- Carries one pole's current inside a drone battery, from the protection board to the output plug.
- Both contacts are flat, level and tapped M4, 60 mm apart.
- The contact faces are 16 mm wide.
- The other pole's bar runs parallel, 22 mm away from centre to centre, and must never touch.
- Current: 140 A in steady hover, 155 A near the end of a flight, 350 A for seconds.
- Closed case with little air movement; some damp.
- 40,000 a year.

Heat decides the section. Copper 16 mm wide and 2 mm thick has 32 mm². Over 60 mm that is 32 microohms, so 155 A makes 0.8 W, which the bar and its screwed ends can carry away.

A width of 16 mm uses the whole contact face and still leaves 6 mm of air to the other pole. Rounded corners of 3 mm keep sharp points away from the wiring nearby.

Since both contacts are level, the bar stays flat and one die stroke makes it: 74 mm long, with two 4.5 mm holes 7 mm from its ends. The holes' play takes up the scatter between board and plug. A 5 µm coat of tin keeps the contact faces from oxidising in damp air.

The model, in OpenSCAD:

```openscad
// Bus bar.

$fn = 96;

plug_x = -78;
eps = 0.01;

// a flat stamping; holes as x, y, d
x0 = plug_x - 7;
x1 = -11;
y0 = -8;
y1 = 8;
r = 3;
t = 2;
holes = [[plug_x, 0, 4.5], [-18, 0, 4.5]];

module outline() {
    translate([x0 + r, y0 + r])
        offset(r = r)
            square([x1 - x0 - 2 * r, y1 - y0 - 2 * r]);
}

difference() {
    linear_extrude(height = t)
        outline();
    for (h = holes)
        translate([h[0], h[1], -eps])
            cylinder(d = h[2], h = t + 2 * eps);
}
```
